A welded steel tower carries high-voltage equipment on its open top frame, a rectangle of 381 x 825 mm. Design the member that closes a 381 mm side. Heights count down from the frame's top face.

- Legs: one under each corner, of 63 x 63 x 6 mm angle with its heel outward. They end 63 mm down. One side of each leg lies in the plane of this member's outer face, and must be able to carry it.
- Long members: the same angle, one flat side on top and pointing inward. Their ends are cut at 45° in plan, and the corners must close flush.
- The equipment's housings stand on the top face, so nothing may rise above it.
- Load: 3 kN downward at any point of the length, from weight and conductor pull.
- Quantity: 1200 a year.
- Site: outdoors, -30 to +40 °C.

Everything round this member is 63 x 63 x 6 mm angle, so the same S235 section fits with no packing. One side lies on top. The other hangs 63 mm down at the outer face, and its lower edge rests on the ends of the legs.

Both ends are mitred at 45° to match the long members. A square end would lie over their flat sides and spoil the level seat for the housings. The length is 381 mm over the points of the mitres.

Between the legs 381 - 2 x 63 = 255 mm is free. With 3 kN in the middle, and counting only the upright side, the stress is 3000 x 255 / 4 / (6 x 63² / 6) = 48 MPa, about a fifth of the steel's yield point.

Two saw cuts make the part. It has no holes, and is painted after welding, so that the joints are covered too.

The model, in CadQuery:

```python
"""Short top rail, drawn upside down: the frame's top face is z = 0, and z counts down from it."""

import cadquery as cq

TOWER_W = 381
LEG_ANGLE = 63
ANGLE_T = 6

size = LEG_ANGLE
length = TOWER_W

section = [(0, 0), (size, 0), (size, ANGLE_T), (ANGLE_T, ANGLE_T), (ANGLE_T, size), (0, size)]
bar = cq.Workplane("YZ").polyline(section).close().extrude(length / 2, both=True)

mitred = (
    cq.Workplane("XY")
    .polyline([(-length / 2, 0), (length / 2, 0), (length / 2 - size, size), (size - length / 2, size)])
    .close()
    .extrude(size)
)

result = bar.intersect(mitred)
```
